Two 6800 bearings (10 x 19 x 5 mm) carry the shaft of a drone motor in one straight bore of 19.03 mm. Something has to hold their outer rings apart. From the lower face of the lower bearing, the upper bearing's lower face is at 20.2 mm.

A wave spring preloads the inner rings with 40 N, which presses the outer rings toward each other. The rotor's thrust, up to 96 N, comes on top and passes from the lower outer ring to the upper one. The outer rings' end faces reach from 16.2 to 19 mm in diameter; shields and inner rings lie inside that and must not be touched. The 10 mm shaft turns at up to 6,000 rpm. Quantity: 12,000 a year.

The gap between the bearings is 20.2 - 5 = 15.2 mm, and that is the length. Its end faces must be square, or they would tilt the rings, so the piece is turned, drilled and parted off from 6061-T6 bar.

The outside is 18.9 mm, which slides into the 19.03 mm bore without a press and still centres itself. The hole is 17 mm, so the ring bears only on the outer rings and stays 0.4 mm outside the shields' edge.

That leaves a wall of 0.95 mm and an area of 54 mm². The load is 96 + 40 = 136 N, or 2.5 MPa, so strength doesn't decide the wall; the bearing's end face does. Tumbling takes off burrs that could keep a ring from seating.

CAD program (OpenSCAD, mm):

```openscad
// Bearing spacer. It stands on z = 0, the upper face of the lower bearing, 5 mm above that bearing's lower face.
// BASE_BOTTOM, BASE_TOP and BEARING_Z are heights in the motor, where the lower bearing's lower face is at 16.8.

$fn = 96;

BASE_BOTTOM = 16.8;
BASE_TOP = 43;
BEARING = [10, 19, 5];  // 6800
BEARING_Z = [BASE_BOTTOM, BASE_TOP - 1 - BEARING[2]];

eps = 0.01;

module tube(d, wall, z0, z1) {
    translate([0, 0, z0])
        difference() {
            cylinder(d = d, h = z1 - z0);
            translate([0, 0, -eps])
                cylinder(d = d - 2 * wall, h = z1 - z0 + 2 * eps);
        }
}

SPACER = [BEARING[1] - 0.1, BEARING[1] - 2, BEARING_Z[1] - BEARING_Z[0] - BEARING[2]];
bore = SPACER[1];
outside = SPACER[0];
thick = SPACER[2];

tube(outside, (outside - bore) / 2, 0, thick);
```
